Below an equipment tray in a dry hull, a heavy sector swings on a cross axle. A cover must keep loose cables out of its path. Positions are from the axle's middle, which lies on the hull's axis.

- Sector: 81.5 mm radius, 48 mm thick.
- Tray underside: 21 mm below the axle. Four M4 screws come down through it, 35 mm to each side and 46 mm fore and aft, reaching 9 mm below it.
- The tray slides in through rings of 182 mm bore.
- A battery ends 87 mm forward.
- A 10 mm bundle of battery cores runs past, 38 mm to starboard and 45 mm down. It must be tied with 3.6 mm cable ties, 35 mm fore and aft of the axle.
- 60 a year.

Sixty a year don't pay for a mould, so sintered PA12 makes the tub, its ears and its tie points in one piece.

The tub follows the sector with 1.5 mm of play all round and has a 2 mm wall, so it is 85 mm in radius and 55 wide. With its edges rounded to 3 mm, its lowest corners reach 88.6 mm from the hull's axis and pass the rings by 2.4. At the tray it ends 82.4 mm forward of the axle, short of the battery.

Four ears with round ends stand out from its sides, under the tray, and hold the screw points. They are 10 mm deep, so each 5 mm hole takes an 8 mm threaded insert.

On the starboard wall are two small saddles. A 2.5 by 6 mm slot behind each passes a tie, and a 3 mm bar holds the bundle off the wall.

The part in CadQuery (millimetres):

```python
"""Weight pan."""

import cadquery as cq

SIDES = (1, -1)
TRAY_TOP = -18
TRAY_T = 3
TRAY_UNDER = TRAY_TOP - TRAY_T
TIE_BAR = (TRAY_T, 5)
TIE_SLOT = (6, 3)
WEIGHT_R = 81.5
WEIGHT_T = 48
HOOD_T = 2
HOOD_ROUND = 3
HOOD_PLAY = 1.5
HOOD_R, HOOD_X = WEIGHT_R + HOOD_PLAY + HOOD_T, WEIGHT_T / 2 + HOOD_PLAY + HOOD_T
EAR_X = 35
EAR_Y = 46
EAR_R = 6
PAN_EAR_T = 10
EARS = [(side * EAR_X, end * EAR_Y) for side in SIDES for end in SIDES]
PAN_SADDLE = (35, -45)
SADDLE_L = 10
SADDLE_GAP = 2.5


def saddles(spot):
    """The places of the two saddles on one wall, in its YZ plane."""
    y, z = spot
    return [(end * y, z) for end in (-1, 1)]


face = TRAY_UNDER
ear_t = -PAN_EAR_T
hole_d = 5
bundles = saddles(PAN_SADDLE)

above = (
    cq.Workplane("XY", origin=(0, 0, face))
    .box(4 * HOOD_X, 4 * HOOD_R, 2 * HOOD_R, centered=(True, True, False))
)
ears = (
    cq.Workplane("XY", origin=(0, 0, face))
    .pushPoints([(0, -EAR_Y), (0, EAR_Y)])
    .slot2D(2 * EAR_X + 2 * EAR_R, 2 * EAR_R)
    .pushPoints(EARS)
    .circle(hole_d / 2)
    .extrude(ear_t)
)
cavity = (
    cq.Workplane("YZ", origin=(-(HOOD_X - HOOD_T), 0, 0))
    .circle(HOOD_R - HOOD_T)
    .extrude(2 * (HOOD_X - HOOD_T))
)

wall = cq.Workplane("YZ", origin=(-HOOD_X, 0, 0))
slots = wall.pushPoints(bundles).rect(TIE_SLOT[0], TIE_BAR[1]).extrude(-SADDLE_GAP)
bars = (
    cq.Workplane("YZ", origin=(-HOOD_X, 0, 0))
    .pushPoints(bundles)
    .rect(SADDLE_L, TIE_BAR[1])
    .extrude(-(TIE_BAR[0] + SADDLE_GAP))
    .cut(slots)
)

half = (
    cq.Workplane("YZ", origin=(-HOOD_X, 0, 0))
    .circle(HOOD_R)
    .extrude(2 * HOOD_X)
    .edges("%CIRCLE")
    .fillet(HOOD_ROUND)
    .cut(above)
    .union(ears)
    .cut(cavity)
    .union(bars)
)

result = half
```
